Inside our vacuum pump's motor room the leads must be held at the wall, away from the turning shaft. I need a post for this, 6,000 a year, two in each pump. It hangs from the room's flat roof, in an M4 hole tapped 11.5 mm deep. A cable tie will hold a round bundle, 2 or 3.3 mm across, against its side 17 mm below the roof. The heavier bundle holds 4 × 0.5 × 105 × 0.009 = 1.9 g of copper, shaken in any direction.

From the hole's centre it is 4 mm to the room's wall and 8 mm to the motor winding. A 7 mm screw head must pass 7.4 mm to one side, and a 7.2 mm wide earth lug may lie 7.4 mm to the other. The floor is 32 mm below the roof, and is open while the post is fitted from below. The room is under 0.5 mbar, so nothing may give off gas or cut the insulation.

A few grams of wire ask for no strength; what counts is that the tie stays put and no edge meets the insulation. The post is turned from 6 mm stainless 304 bar, which needs no coating in vacuum.

At 6 mm it leaves 7.4 − 3 − 3.5 = 0.9 mm to the passing screw head. An 8 mm post would touch it. The post is 24 mm long, so 8 mm stay free above the floor.

The tie lies in a waist of 4.4 mm diameter, 7 mm long and centred 17 mm below the roof. Its shoulders stop the tie from sliding along the post. They slope over 2 mm instead of standing square, so that a bundle drawn against them finds no sharp corner.

The M4 thread is 8 mm long, with a relief under the shoulder so that the post seats flat. It is set in thread lock. Only the free end can be reached, so it has a socket for a 2.5 mm hexagon key. The thinner bundle passes close to this end on its way to the tie, and a 1 mm screwdriver slot would open through the post's side there, with sharp edges that could cut its insulation. The socket's mouth is countersunk to 3.4 mm, which leaves no square edge on the end face and stays 3 − 1.7 = 1.3 mm inside the post's side.

CAD program (OpenSCAD, mm):

```openscad
// Tie post, drawn upside down: the roof is at z = 0 and the free end points up.
// A tie in its waist holds a loop of the leads at the wall, away from the shaft, the floor and the passing screw head.

$fn = 96;

POST_R = 3;
POST_L = 24;
POST_KEY = 2.5;  // across the flats
POST_SOCKET = 2;
POST_MOUTH = 1.7;  // radius of the countersink, which keeps the socket's edges off the leads
POST_M = 4;
POST_THREAD = 8;

// a post's waist: depth under the roof, radius, length without and with its flanks
TIE_DROP = 17;
TIE_R = 2.2;
TIE_SEAT = 7;
TIE_WAIST = 11;

POST_TIP = [
    [POST_M / 2 - 0.5, -POST_THREAD],
    [POST_M / 2, 0.5 - POST_THREAD]
];
POST_RELIEF = [
    [POST_M / 2, -1.5],
    [POST_M / 2 - 0.5, -1.5],
    [POST_M / 2 - 0.5, 0]
];
POST = [
    [POST_R, 0],
    [POST_R, TIE_DROP - TIE_WAIST / 2],
    [TIE_R, TIE_DROP - TIE_SEAT / 2],
    [TIE_R, TIE_DROP + TIE_SEAT / 2],
    [POST_R, TIE_DROP + TIE_WAIST / 2],
    [POST_R, POST_L - 0.5],
    [POST_R - 0.5, POST_L]
];

module turned(outline) {
    rotate_extrude()
        polygon(outline);
}

difference() {
    turned(concat([[0, -POST_THREAD]], POST_TIP, POST_RELIEF, POST, [[0, POST_L]]));
    translate([0, 0, POST_L - POST_SOCKET])
        cylinder(h = 2 * POST_SOCKET, d = POST_KEY / cos(30), $fn = 6);
    turned([[0, POST_L - POST_MOUTH], [POST_MOUTH + 1, POST_L + 1], [0, POST_L + 1]]);
}
```
